We need a brace between a cooler's base frame and the ten pipe legs that carry its fins. It also holds the foot of the removable fan. The datum is the centre of the frame's top face, with x across, y along the air (the fan is at −y) and z up.

The frame offers M2.5 threads at (±10, ±26) and is open between y = −23 and 23. The legs are 6 mm thick and rise at x = ±28, y = 0, ±11 and ±22. They come from a bed whose top is at z = −2.5, in bends whose inner radius is 15 about x = ±10, z = 12.5. Brace them near z = 20.

The fan's foot has two tongues, 5 wide in x and 1 thick, centred on (±33.5, −30.5), that come down to z = 18.1. They may play 0.1 mm in y. The fan set weighs about 0.2 kg. Everything is soldered in one reflow. Make 30,000 a year.

One bent sheet can stand on the frame, pass between the two rows of legs and reach out to them: a channel with outward flanges. It is 5052 aluminium, 1.5 mm thick, from a progressive die, nickel plated for the solder.

The walls stand at x = ±18 and the flanges' tops at z = 21. The lower bends, 3 mm outside, clear the curved pipes by about 1.3 mm. The foot runs past the walls to y = ±30, over the frame's solid ends, where four countersunk screws hold it for the reflow.

The legs sit in 6.4 mm seats. The flange's edge runs through the legs' axes, so eight seats are half round; the front two are whole, because the flange widens there into ears.

Each ear has a rhombic hole, 8 × 3.2 mm. Its sloping sides bring the tongue to the middle and leave it 0.1 mm fore and aft, with more room sideways.

The part in FreeCAD (millimetres):

```python
"""Pipe cover. A hat section over the pipes: it stiffens the base, braces the ten legs, and holds the fan's foot in its two ears."""

import math

import FreeCAD as App
import Part
from FreeCAD import Vector

MID_T = 10.5
PIPES = 5
PIPE_X = 28
LEG_PITCH = 11
COVER_W, COVER_L, COVER_T, WALL_Y, COVER_Z = 36, 60, 1.5, 26.5, 31.5
LEG_HOLE = 6.4  # the legs are soldered in the cover's flanges
COVER_EAR = [(21, -WALL_Y), (26, -33.5, 2), (39, -33.5, 1), (39, -24, 2), (31.5, -16.5, 2), (PIPE_X, -16.5, 1)]
SOCKET_L, SOCKET_W = 8, 3.2  # a rhombus in each ear draws the shroud's tongue to its middle
SCREW_HEAD = 4.7
SCREW_HOLE = 2.8
SCREWS = [(x, y) for x in (-10, 10) for y in (-26, 26)]
ROWS = [k - PIPES // 2 for k in range(PIPES)]
LEGS = [(x, k * LEG_PITCH) for x in (-PIPE_X, PIPE_X) for k in ROWS]
SHROUD_T = 1
FRONT = -31
TAB_XS = (31, 37)
RELIEF = 1.2
TONGUE_W = 5


def mirrored(half):
    """A whole outline from its +x half."""
    return [*half, *[(-x, *rest) for x, *rest in reversed(half)]]


def rounded(outline):
    """A face from its corners; a corner's third number is its radius."""
    points = [Vector(p[0], p[1], 0) for p in outline]
    corners = []
    for i, corner in enumerate(outline):
        point = points[i]
        if len(corner) == 2:
            corners.append((point,))
            continue
        radius = corner[2]
        back = (points[i - 1] - point).normalize()
        ahead = (points[(i + 1) % len(points)] - point).normalize()
        half_angle = back.getAngle(ahead) / 2
        reach = radius / math.tan(half_angle)
        middle = (back + ahead).normalize() * (radius / math.sin(half_angle) - radius)
        corners.append((point + back * reach, point + middle, point + ahead * reach))

    edges = []
    for i, corner in enumerate(corners):
        edges.append(Part.LineSegment(corners[i - 1][-1], corner[0]).toShape())
        if len(corner) == 3:
            edges.append(Part.Arc(*corner).toShape())
    return Part.Face(Part.Wire(edges))


COVER_H, WALL_X = COVER_Z - MID_T, COVER_W / 2
FOOT_EDGE = [(WALL_X - 2 * COVER_T, WALL_Y), (WALL_X - 2 * COVER_T, WALL_Y + RELIEF), (WALL_X, WALL_Y + RELIEF), (WALL_X, COVER_L / 2, 1.5)]
FLANGE_EDGE = [*COVER_EAR, (PIPE_X, WALL_Y)]
SOCKET = [(TAB_XS[0] + TONGUE_W / 2 + x * SOCKET_L / 2, FRONT + SHROUD_T / 2 + y * SOCKET_W / 2, 0.5) for x, y in ((1, 0), (0, 1), (-1, 0), (0, -1))]

t, top = COVER_T, COVER_H
outside = mirrored([(WALL_X + t + 1, top - t), (WALL_X, top - t, t), (WALL_X, 0, 2 * t)])
inside = mirrored([(WALL_X + t + 1, top), (WALL_X - t, top, 2 * t), (WALL_X - t, t, t)])
section = rounded(outside + inside[::-1]).rotated(Vector(0, 0, 0), Vector(1, 0, 0), 90)
hat = section.translated(Vector(0, -WALL_Y, 0)).extrude(Vector(0, 2 * WALL_Y, 0))

foot_outline = mirrored([(x, -y, *r) for x, y, *r in FOOT_EDGE[::-1]] + FOOT_EDGE)
foot = rounded(foot_outline).extrude(Vector(0, 0, t))

socket = rounded(SOCKET).extrude(Vector(0, 0, t))
legs = [Part.makeCylinder(LEG_HOLE / 2, t, Vector(x, y, top - t)) for x, y in LEGS]
flange = (
    rounded([(WALL_X + t, WALL_Y), (WALL_X + t, -WALL_Y), *FLANGE_EDGE])
    .extrude(Vector(0, 0, t))
    .cut(socket)
)
pair = [flange, flange.mirror(Vector(0, 0, 0), Vector(1, 0, 0))]
flanges = [side.translated(Vector(0, 0, top - t)).cut(legs) for side in pair]

cover = hat.multiFuse([foot, *flanges]).removeSplitter()
for x, y in SCREWS:
    cover = cover.cut(Part.makeCylinder(SCREW_HOLE / 2, t, Vector(x, y, 0)))
    cover = cover.cut(Part.makeCone(0, SCREW_HEAD / 2, SCREW_HEAD / 2, Vector(x, y, t - SCREW_HEAD / 2)))

result = cover.removeSplitter()
Part.show(result)
```
